- Closes the front of a small servo motor, carries its front bearing and bolts it to a machine. Distances run rearward from the mounting face.
- Machine: 54 mm square space, 50 h7 pilot 2 mm high, four M4 screws on a 60 mm circle.
- Bearing: 22 mm outside, from 6.4 to 13.4 mm. It must slide; its spring and shim bear at 5 mm. An 8 mm shaft passes through.
- Steel shell: end face at 13 mm, 51 mm outside, 47 H7 bore.
- Two M3 tie screws 19.2 mm left and right of the axis, tips at 9.5 mm, pulling 1.8 kN each.
- A ring inside the shell starts at 15.5 mm. Its slot, 3.3 mm wide and 21.3 mm above the axis, must set the bracket's angle.
- The winding turns behind 14.5 mm, within 16 mm radius; its outer front edge is rounded to 3.5 mm.
- Loads: 3.4 N m about the axis, 85 N across the bearing.
- 10,000 a year.

Flange, bearing seat and shell joint belong in one piece, so that they stay true to each other. At 10,000 a year that piece is die cast in A380, and only its fits, mating faces and shaft hole are turned.

The flange is 5 mm thick. Four pockets in the front leave a 3 mm web, with 6.5 mm ribs running diagonally toward the mounting screws. Slots about 2.5 mm wide at the mouth hollow these ribs from behind, so they don't become thick lumps that cast porous.

The bearing seat is turned to 22.01 mm, which lets the outer ring slide. Its hub ends at 13.6 mm, 0.9 mm short of the winding. A 46.97 mm spigot, 2.3 mm long, centres the shell.

Two bosses take the tie screws with nearly 5 mm of thread; countersunk mouths catch the tips. A cast 3 mm key enters the ring's slot by 1.4 mm. It only sets the angle, since the clamped faces carry the torque.

The part in FreeCAD (millimetres):

```python
"""Front bracket. z runs rearward from the mounting face, on the motor's axis, and y points up."""

import FreeCAD as App
import Part
from FreeCAD import Vector
import math

BODY_D = 51
SHELL_Z = 13
CHAMFER = 0.3
STOCK = 0.5  # machining stock on the castings
CAST_R = 0.8  # inside corners of the castings
DRAFT = 3  # degrees, on short cores and pockets
FLANGE = 54
FLANGE_T = 5
FLANGE_R = 7
FLANGE_DRAFT = 2
MOUNT_PCD = 60
MOUNT_HOLE = 4.5
PILOT_D = 49.99
PILOT_H = 2
POCKET_OUT_D = 47
POCKET_IN_D = 26.5
POCKET_Z = 4.5
POCKET_R = 1.5
RIB_W = 6.5
RECESS_D = 22.5
RECESS_Z = 3.5
SHAFT_HOLE = 9
FRONT_FLOOR_Z = 7.5
FRONT_HUB_D = 27
FRONT_HUB_Z = 13.6
FRONT_SEAT_D = 22.01  # H6, the outer ring slides
WASHER_Z = 5
RIB_CORE = (5.5, 2.6)  # slot that hollows each rib from behind
RIB_CORE_Z = 1
FRONT_KEY_AT = (0, 21.3)  # cast key that enters the slot of the ring in the shell, and so sets the bracket's angle and brings its threads under the tie screws
SPIGOT_D = 46.97
SPIGOT_L = 2.3
SPIGOT_BORE = 43.6
KEY_D = 3  # the cast key's diameter at its tip
KEY_L = 1.6
TIE_R = 19.2  # two screws between the magnets, stainless so that these don't pull them aside; at 1.1 N m they clamp the shell against three times the peak torque
TIE_BOSS_D = 7
TIE_THREAD = 6.8
TIE_DRILLED = 8
TAP_DRILL = {2.5: 2.05, 3: 2.5}
COUNTERSINK = {2.5: 3.3, 3: 4.4}

ORIGIN = Vector(0, 0, 0)
Z_AXIS = Vector(0, 0, 1)


def tan(degrees):
    return math.tan(math.radians(degrees))


def polar(radius, degrees):
    return (radius * math.cos(math.radians(degrees)), radius * math.sin(math.radians(degrees)))


MOUNT_HOLES = [polar(MOUNT_PCD / 2, 45 + 90 * k) for k in range(4)]
TIE_ANGLES = (0, 180)
TIES = [polar(TIE_R, a) for a in TIE_ANGLES]
FRONT_SPIGOT_Z = SHELL_Z + SPIGOT_L


def line(start, end):
    return Part.LineSegment(start, end).toShape()


def arc(start, middle, end):
    return Part.Arc(start, middle, end).toShape()


def polygon(corners, rounded=(), radius=CAST_R):
    """A closed wire through the corners; those counted in rounded get the radius."""
    ends, arcs = [], {}
    for k, corner in enumerate(corners):
        if k not in rounded:
            ends.append((corner, corner))
            continue
        back = (corners[k - 1] - corner).normalize()
        ahead = (corners[(k + 1) % len(corners)] - corner).normalize()
        half = back.getAngle(ahead) / 2
        start = corner + back * (radius / math.tan(half))
        end = corner + ahead * (radius / math.tan(half))
        middle = corner + (back + ahead).normalize() * (radius / math.sin(half) - radius)
        ends.append((start, end))
        arcs[k] = arc(start, middle, end)
    edges = []
    for k in range(len(corners)):
        edges.append(line(ends[k - 1][1], ends[k][0]))
        if k in arcs:
            edges.append(arcs[k])
    return Part.Wire(edges)


def turned(points, rounded=(), radius=CAST_R):
    """A section of (radius, z) corners, revolved about z; the corners counted in rounded get the radius."""
    section = Part.Face(polygon([Vector(r, 0, z) for r, z in points], rounded, radius))
    return section.revolve(ORIGIN, Z_AXIS, 360)


def drafted(outline, z, amount, taper):
    """A solid from the outline at the height z, which narrows by the taper over the amount; outline(inset) draws it."""
    first = outline(0).translated(Vector(0, 0, z))
    last = outline(abs(amount) * tan(taper)).translated(Vector(0, 0, z + amount))
    return Part.makeLoft([first, last], True, True)


def drafted_pin(place, diameter, top, bottom, taper):
    """A round pin with its diameter at the top, which widens downward."""
    height = top - bottom
    return Part.makeCone(diameter / 2 + height * tan(taper), diameter / 2, height, Vector(place[0], place[1], bottom))


def tapped(size, mouth_z, way, thread, drilled, mouth=0):
    """The room of a blind tapped hole on the z axis, with the drill's point, and countersunk if its mouth is given."""
    core = TAP_DRILL[size] / 2
    entry = [(mouth / 2, 0), (size / 2, (mouth - size) / 2)] if mouth else [(size / 2, 0)]
    steps = [(0, 0), *entry, (size / 2, thread), (core, thread), (core, drilled), (0, drilled + core / tan(59))]
    return turned([(r, mouth_z + way * depth) for r, depth in steps])


def flange_outline(inset):
    h = FLANGE / 2 - inset
    corners = [Vector(h, -h, 0), Vector(h, h, 0), Vector(-h, h, 0), Vector(-h, -h, 0)]
    return polygon(corners, range(4), FLANGE_R - inset)


def rib_core_outline(inset):
    """The slot of a rib along x."""
    x = (FRONT_HUB_D + SPIGOT_BORE) / 4
    a = (RIB_CORE[0] - RIB_CORE[1]) / 2
    r = RIB_CORE[1] / 2 - inset
    return Part.Wire([
        line(Vector(x - a, -r, 0), Vector(x + a, -r, 0)),
        arc(Vector(x + a, -r, 0), Vector(x + a + r, 0, 0), Vector(x + a, r, 0)),
        line(Vector(x + a, r, 0), Vector(x - a, r, 0)),
        arc(Vector(x - a, r, 0), Vector(x - a - r, 0, 0), Vector(x - a, -r, 0)),
    ])


def pocket_outline(inset):
    """The pocket between a rib along x and a rib along y."""
    outer, inner = POCKET_OUT_D / 2 - inset, POCKET_IN_D / 2 + inset
    side, radius = RIB_W / 2 + inset, POCKET_R - inset
    far = math.sqrt((outer - radius) ** 2 - (side + radius) ** 2)
    near = math.sqrt((inner + radius) ** 2 - (side + radius) ** 2)

    def swap(p):
        return Vector(p.y, p.x, 0)

    def corner(start, centre, end):
        middle = centre + ((start - centre) + (end - centre)).normalize() * radius
        return arc(start, middle, end)

    far_centre, near_centre = Vector(far, side + radius, 0), Vector(near, side + radius, 0)
    far_side, near_side = Vector(far, side, 0), Vector(near, side, 0)
    far_round = far_centre * (outer / (outer - radius))
    near_round = near_centre * (inner / (inner + radius))
    return Part.Wire([
        line(near_side, far_side),
        corner(far_side, far_centre, far_round),
        arc(far_round, Vector(*polar(outer, 45), 0), swap(far_round)),
        corner(swap(far_round), swap(far_centre), swap(far_side)),
        line(swap(far_side), swap(near_side)),
        corner(swap(near_side), swap(near_centre), swap(near_round)),
        arc(swap(near_round), Vector(*polar(inner, 45), 0), near_round),
        corner(near_round, near_centre, near_side),
    ])


def four_diagonal(shape):
    return [shape.rotated(ORIGIN, Z_AXIS, 45 + 90 * k) for k in range(4)]


def rib_cores():
    core = drafted(rib_core_outline, FRONT_FLOOR_Z + 1, RIB_CORE_Z - FRONT_FLOOR_Z - 1, DRAFT + 1)
    return four_diagonal(core)


def front_casting():
    """The front bracket as it leaves the die, which parts at the flange's rear face."""
    slope, seat, hub = tan(DRAFT), FRONT_SEAT_D / 2 - STOCK, FRONT_HUB_D / 2
    barrel = BODY_D / 2 + (SHELL_Z - FLANGE_T) * tan(FLANGE_DRAFT)
    casting = drafted(flange_outline, FLANGE_T, -FLANGE_T - STOCK, FLANGE_DRAFT)
    casting = casting.fuse(turned([(0, -PILOT_H), (PILOT_D / 2 + STOCK - 0.1, -PILOT_H), (PILOT_D / 2 + STOCK, -STOCK), (0, -STOCK)]))
    casting = casting.fuse(turned([(0, FLANGE_T), (barrel, FLANGE_T), (BODY_D / 2 - STOCK * tan(FLANGE_DRAFT), SHELL_Z + STOCK), (SPIGOT_D / 2 + STOCK, SHELL_Z + STOCK),
                                   (SPIGOT_D / 2 + STOCK - 0.1, FRONT_SPIGOT_Z), (0, FRONT_SPIGOT_Z)])).removeSplitter()
    casting = casting.makeFillet(CAST_R, [e for e in casting.Edges if isinstance(e.Curve, Part.Circle) and abs(e.Curve.Radius - barrel) < 0.01])
    # room for the end winding, round the bearing hub
    casting = casting.cut(turned([(SPIGOT_BORE / 2, FRONT_SPIGOT_Z), (SPIGOT_BORE / 2 - (FRONT_SPIGOT_Z - FRONT_FLOOR_Z) * slope, FRONT_FLOOR_Z),
                                  (hub + (FRONT_HUB_Z - FRONT_FLOOR_Z) * slope * 1.5, FRONT_FLOOR_Z), (hub, FRONT_HUB_Z), (seat, FRONT_HUB_Z),
                                  (seat - (FRONT_HUB_Z - WASHER_Z) * slope, WASHER_Z + STOCK), (SHAFT_HOLE / 2 - STOCK + 0.2, WASHER_Z + STOCK), (SHAFT_HOLE / 2 - STOCK, RECESS_Z),
                                  (0, RECESS_Z), (0, FRONT_SPIGOT_Z)], rounded=(1, 2, 5)))
    for place in TIES:
        casting = casting.fuse(drafted_pin(place, TIE_BOSS_D, FRONT_SPIGOT_Z, FRONT_FLOOR_Z - 0.5, DRAFT))
    casting = casting.fuse(drafted_pin(FRONT_KEY_AT, KEY_D, FRONT_SPIGOT_Z + KEY_L, FRONT_FLOOR_Z - 0.5, FLANGE_DRAFT)).removeSplitter()
    # centre recess, and four pockets between the diagonal ribs
    casting = casting.cut(turned([(0, -PILOT_H), (RECESS_D / 2, -PILOT_H), (RECESS_D / 2 - (RECESS_Z + PILOT_H) * slope * 1.5, RECESS_Z), (0, RECESS_Z)], rounded=(2,)))
    pocket = drafted(pocket_outline, -PILOT_H, POCKET_Z + PILOT_H, DRAFT + 1)
    pocket = pocket.makeFillet(CAST_R, [e for e in pocket.Edges if e.BoundBox.ZMin > POCKET_Z - 0.01])
    for tool in four_diagonal(pocket) + rib_cores():
        casting = casting.cut(tool)
    return casting


pilot, spigot, seat = PILOT_D / 2, SPIGOT_D / 2, FRONT_SEAT_D / 2
bracket = front_casting()
# mounting face and pilot
bracket = bracket.cut(turned([(FLANGE, 0), (pilot, 0), (pilot, CHAMFER - PILOT_H), (pilot - CHAMFER, -PILOT_H), (FLANGE, -PILOT_H)]))
# shoulder and spigot for the shell
bracket = bracket.cut(turned([(FLANGE, SHELL_Z), (spigot, SHELL_Z), (spigot, FRONT_SPIGOT_Z - CHAMFER), (spigot - CHAMFER, FRONT_SPIGOT_Z), (FLANGE, FRONT_SPIGOT_Z)]))
# bearing seat and shaft hole
bracket = bracket.cut(turned([(0, 0), (SHAFT_HOLE / 2, 0), (SHAFT_HOLE / 2, WASHER_Z), (seat, WASHER_Z), (seat, FRONT_HUB_Z - CHAMFER), (seat + CHAMFER, FRONT_HUB_Z), (0, FRONT_HUB_Z)]))
for x, y in MOUNT_HOLES:
    bracket = bracket.cut(Part.makeCylinder(MOUNT_HOLE / 2, FLANGE_T, Vector(x, y, 0)))
    bracket = bracket.cut(Part.makeCone(MOUNT_HOLE / 2 + CHAMFER, MOUNT_HOLE / 2, CHAMFER, Vector(x, y, 0)))
for x, y in TIES:
    bracket = bracket.cut(tapped(3, FRONT_SPIGOT_Z, -1, TIE_THREAD, TIE_DRILLED, COUNTERSINK[3]).translated(Vector(x, y, 0)))

result = bracket.removeSplitter()
Part.show(result)
```
